Background: a gearmotor turns a cam that lifts a slider, and this part holds the gearmotor by its front face on a plastic floor. Datum: floor level, under the middle of that face.

Requirements:
- Gearhead 60 mm square, centre 46 mm above the floor; four 4.5 mm holes on a 70 mm circle
- Its 24 mm boss and the shaft sit 10 mm to one side of the centre
- Gearmotor 1.2 kg, centre of mass about 60 mm behind the face; output torque up to 2 N m
- Floor threads M4 at 12 and 28 mm behind the face, 24 mm either side; 4 mm dowels at 20 mm, 29 mm either side
- The shaft must come back to the same place after a motor change
- An M4 earth stud that can be reached above the gearhead
- A wall stands 18.5 mm ahead of the face
- 60 a year, in a damp box

An angle of 2 mm 304 sheet does this job: laser-cut, folded once, with the foot running back under the gearhead, where there are 16 mm of free height. The overhung gearmotor gives 11.8 N × 60 mm = 0.7 N m. On a wall 70 mm wide that is about 15 MPa, so strength is no concern.

Position matters more. A fold scatters by tenths of a millimetre, so the two dowel holes are reamed after folding, in a jig that locates on the gearhead's face. They are 4.03 mm, a close slide over the dowels. The screw holes are 4.5 mm and only clamp. The boss has a 24.05 mm hole, bored after laser-cutting, which leaves 0.05 mm. The dowels hold only the bracket, so it is this hole that brings the shaft back to the same place at a motor change: in a 24.3 mm clearance hole the boss could settle anywhere within 0.3 mm.

The wall is 94 mm high. That leaves room for the earth stud at 86 mm, 10 mm above the gearhead. The free corners are rounded to 4 mm.

The part in FreeCAD (millimetres):

```python
"""Motor bracket. Origin on the box's floor, under the middle of the face that takes the gearhead."""

import math
import FreeCAD as App
import Part
from FreeCAD import Vector

CLEAR = {3: 3.4, 4: 4.5, 5: 5.5}  # clearance holes
FOOT_H = 14
BASE_T = 28
DECK = FOOT_H + BASE_T
PLINTH_H = 10
FLOOR = DECK + PLINTH_H
STUD_D = 4
AXIS_Z = 98
FRAME_PCD = 70
FRAME_BOSS = 24
FRAME_OFFSET = 10
FRAME_HOLES = [(a * FRAME_PCD / math.sqrt(8), b * FRAME_PCD / math.sqrt(8)) for a in (-1, 1) for b in (-1, 1)]
BRACKET_T, BRACKET_W, BRACKET_H, BRACKET_FOOT, BRACKET_R = 2, 70, 94, 36, 4
BRACKET_SCREWS = [(x, y) for x in (12, 28) for y in (-24, 24)]
BRACKET_DOWELS = [(20, y) for y in (-29, 29)]  # they set the bracket's place on the floor
DOWEL_D = 4
DOWEL_FIT = 0.03
BRACKET_STUD_Z, BOSS_HOLE = 86, FRAME_BOSS + 0.05  # bored, so that a new motor's shaft comes back to its place


def hole(d, depth, start, direction):
    """A hole sunk from that point in that direction."""
    return Part.makeCylinder(d / 2, depth, start, direction)


def folded(outside, inside, width, t, radius):
    """Strip t thick between the outside and inside lines, bent at this inside radius."""
    points = [Vector(x, -width / 2, z) for x, z in outside + inside[::-1]]
    strip = Part.Face(Part.makePolygon(points + points[:1])).extrude(Vector(0, width, 0))
    for (x, z), r in ((inside[1], radius), (outside[1], radius + t)):
        bend = [e for e in strip.Edges if e.CenterOfMass.distanceToPoint(Vector(x, 0, z)) < 1e-4]
        strip = strip.makeFillet(r, bend)
    return strip


z = AXIS_Z - FLOOR
bracket = folded(
    [(-BRACKET_T, BRACKET_H), (-BRACKET_T, 0), (BRACKET_FOOT, 0)],
    [(0, BRACKET_H), (0, BRACKET_T), (BRACKET_FOOT, BRACKET_T)],
    BRACKET_W, BRACKET_T, BRACKET_T,
)
short = [e for e in bracket.Edges if abs(e.Length - BRACKET_T) < 1e-4]
top = [e for e in short if abs(e.CenterOfMass.z - BRACKET_H) < 1e-4]
toe = [e for e in short if abs(e.CenterOfMass.x - BRACKET_FOOT) < 1e-4]
bracket = bracket.makeFillet(BRACKET_R, top + toe)

back, down = Vector(-1, 0, 0), Vector(0, 0, -1)
holes = [hole(BOSS_HOLE, BRACKET_T, Vector(0, -FRAME_OFFSET, z), back)]
holes += [hole(CLEAR[4], BRACKET_T, Vector(0, a, z + b), back) for a, b in FRAME_HOLES]
holes.append(hole(STUD_D, BRACKET_T, Vector(0, 0, BRACKET_STUD_Z), back))
holes += [hole(CLEAR[4], BRACKET_T, Vector(x, y, BRACKET_T), down) for x, y in BRACKET_SCREWS]
holes += [hole(DOWEL_D + DOWEL_FIT, BRACKET_T, Vector(x, y, BRACKET_T), down) for x, y in BRACKET_DOWELS]

result = bracket.cut(holes)
Part.show(result)
```
